A laboratory balance module of 2.1 kg needs a firm floor in its cabinet. Two frame beams, 50 mm wide and 240 mm apart between centres, run front to back beneath, with nut slots for M6 along their middles. Front and rear rails leave 620 mm between them. From the floor's front edge and the middle between the beams, the module takes M4 screws at x -68.5 and 13.5, y 191 and 381. Two bars that hold its cover take M4 at x ±137.5, y 224 and 364. A lead with a plug comes up at x -75, y 509, through a grommet for a 20 mm hole. Cups of up to 1 N are weighed to 1 mg, so the floor must not give noticeably. It is wiped clean, so no fixing to the beams may stand proud. We build 20 a year.

I use a 6 mm plate of 6061-T6, cut by laser, then drilled, tapped and countersunk, and anodised. It is 290 mm wide, which covers both beams to their outer edges, and 618 mm long, which leaves 1 mm at each end.

Two things settle the thickness. A countersunk M6 head sinks 3.4 mm, which leaves 2.6 mm under it; in 4 mm plate only 0.6 mm would be left. And M4 threads cut straight into the plate get 6 mm, one and a half diameters, so no loose nuts are needed underneath.

Between the beams it spans 190 mm. Even a strip only 100 mm wide would give 1 × 190³ / (48 × 69,000 × 1,800) = 0.001 mm under a cup. Four M6 screws hold it to the beams.

CAD program (build123d, mm):

```python
"""Base plate. x = 0 is the middle between the beams; y = 0 lies 294 mm behind the plate's front edge, and z = 0 is its underside."""

from build123d import *

DEPTH = 720
PROFILE = 50
HALF = PROFILE / 2
SHEET = 1.5
HEAD_X = -11
CUP_PITCH = 47
TRAY_Y = 240
BASE_X, BASE_W, BASE_T, BASE_SCREWS_Y = 40, 290, 6, (215, 640)
DECK_BEAM = BASE_W / 2 - HALF
COVER_Y = 345
CLEAT = 12
CLEAT_DOWN = 70
CLEAT_X = BASE_W / 2 - SHEET - CLEAT / 2
WEIGH_X, WEIGH_Y = HEAD_X + CUP_PITCH / 2, TRAY_Y + CUP_PITCH  # where the module weighs a cup, from the cabinet's middle and front
CELL_SCREWS = [(x, y) for x in (-41, 41) for y in (-45, 145)]
LEAD_HOLE_Y = 560
LEAD_HOLE_D = 20
CLEAR = {3: 3.4, 4: 4.5, 5: 5.5, 6: 6.6, 8: 9}
X, Y, Z = Vector(1, 0, 0), Vector(0, 1, 0), Vector(0, 0, 1)
HIGH = (Align.CENTER, Align.CENTER, Align.MAX)
CUT = Mode.SUBTRACT


def at(point, up=Z, along=None):
    """A place at point, with its z toward up and its x toward along."""
    up = Vector(up)
    return Plane(point, along if along is not None else Y if abs(up.X) > 0.9 else X, up).location


def level(points, z):
    return [(x, y, z) for x, y in points]


def both(half):
    return -half, half


def block(x, y, z, mode=Mode.ADD):
    """A box between two values of x, of y and of z."""
    with Locations((sum(x) / 2, sum(y) / 2, sum(z) / 2)):
        Box(abs(x[1] - x[0]), abs(y[1] - y[0]), abs(z[1] - z[0]), mode=mode)


def holes(points, d, depth, up=Z):
    """Holes that start at points, in a face that looks toward up."""
    with Locations(*[at(p, up) for p in points]):
        Cylinder(d / 2, depth, align=HIGH, mode=CUT)


def sunk(points, m, depth, up=Z, below=0):
    """Countersunk holes for ISO 10642, whose heads lie flush or so far below the points."""
    with Locations(*[at(p, up) for p in points]):
        CounterSinkHole(CLEAR[m] / 2, 1.12 * m + below, depth, 90)


WEIGH_AT = (WEIGH_X - BASE_X, WEIGH_Y - COVER_Y)
BASE_SCREWS = [(x, y - COVER_Y) for x in both(DECK_BEAM) for y in BASE_SCREWS_Y]
CELL_SPOTS = [(WEIGH_AT[0] + x, WEIGH_AT[1] + y) for x, y in CELL_SCREWS]
CLEAT_SPOTS = [(x, y) for x in both(CLEAT_X) for y in both(CLEAT_DOWN)]
LEAD_HOLE = (-DECK_BEAM + 45, LEAD_HOLE_Y - COVER_Y)

with BuildPart() as plate:
    block(both(BASE_W / 2), (PROFILE + 1 - COVER_Y, DEPTH - PROFILE - 1 - COVER_Y), (0, BASE_T))
    sunk(level(BASE_SCREWS, BASE_T), 6, BASE_T)
    holes(level(CELL_SPOTS + CLEAT_SPOTS, BASE_T), 4, BASE_T)
    holes([(*LEAD_HOLE, BASE_T)], LEAD_HOLE_D, BASE_T)

result = plate.part
```
